A soft gripper pad with 59 suction cups bows between its four screws. An insert moulded inside it must keep the cups level and guide the pad.

Positions are from the pad's centre:
- Pad outline 42.4 × 30.4 mm; at least 0.4 mm of rubber must cover the insert's edge.
- Shoulder screws, 2 mm in diameter, at (−14, ±8.2) and (13, ±8.2). Between each 3 mm head and the 3.6 mm post below it are 1.9 mm, in which the insert must slide 0.7 mm and tilt 1°.
- Air bores up to 1.1 mm, with rubber round them: columns every 4.5 mm from x = −18 to 18, rows every 4.1 mm from y = −12.3 to 12.3; rows ±4.1 and ±12.3 shifted +0.5 in x, the others −0.5, none at the screws.
- A 1.7 mm mould pin passes at (6.25, 6.6).
- Outward load 48 N, spread; bow at most 0.2 mm.
- 1,000 a year.

The screws leave 1.9 mm, and 0.7 mm of that is travel, so the insert is 1.2 mm thick. What remains is to show that this is stiff enough. Across the middle, seven 2.1 mm holes leave about 14 mm of metal. With 48 N spread over the 27 mm between screws, aluminium bends about 0.09 mm, under half of what is allowed.

I laser cut it from 5052-H32 sheet, which needs no tool for its 64 holes, and tumble it to take off the burrs.

The 59 air holes are 2.1 mm, so about 0.5 mm of rubber lines each bore and ties the pad's two faces together through the metal. The guide holes are 2.2 mm, which gives the 2 mm shoulders room to slide and tilt. A 1.8 mm hole passes the mould pin. At 40.8 × 28.8 mm the outline stays 0.8 mm inside the pad's, which leaves room for the rubber that must cover the edge.

The model, in CadQuery:

```python
"""Pad stiffener. Keeps the cups level, and slides and tilts between the posts and the screws' heads"""

import cadquery as cq

COLUMNS, ROWS = 9, 7
PITCH_X, PITCH_Y, STAGGER = 4.5, 4.1, 1
SCREW_COLUMNS, SCREW_ROWS = (1, 7), (1, 5)
KEY_X, KEY_Y = 6.25, 6.6
KEY_HOLE_D = 1.8
STIFFENER_L, STIFFENER_W, STIFFENER_R, STIFFENER_T = 40.8, 28.8, 1, 1.2
STIFFENER_HOLE_D = 2.1  # lined with silicone
GUIDE_HOLE_D = 2.2  # slides and tilts on a screw's shoulder


def place(column, row):
    return (column - (COLUMNS - 1) / 2) * PITCH_X + (-1) ** row * STAGGER / 2, (row - (ROWS - 1) / 2) * PITCH_Y


SCREWS = [place(c, r) for r in SCREW_ROWS for c in SCREW_COLUMNS]
CELLS = [place(c, r) for r in range(ROWS) for c in range(COLUMNS) if place(c, r) not in SCREWS]
KEY = (KEY_X, KEY_Y)

stiffener = (
    cq.Workplane("XY")
    .box(STIFFENER_L, STIFFENER_W, STIFFENER_T, centered=(True, True, False))
    .edges("|Z")
    .fillet(STIFFENER_R)
    .faces(">Z")
    .workplane(origin=(0, 0, 0))
    .pushPoints(CELLS)
    .hole(STIFFENER_HOLE_D)
    .pushPoints(SCREWS)
    .hole(GUIDE_HOLE_D)
    .pushPoints([KEY])
    .hole(KEY_HOLE_D)
)

result = stiffener
```
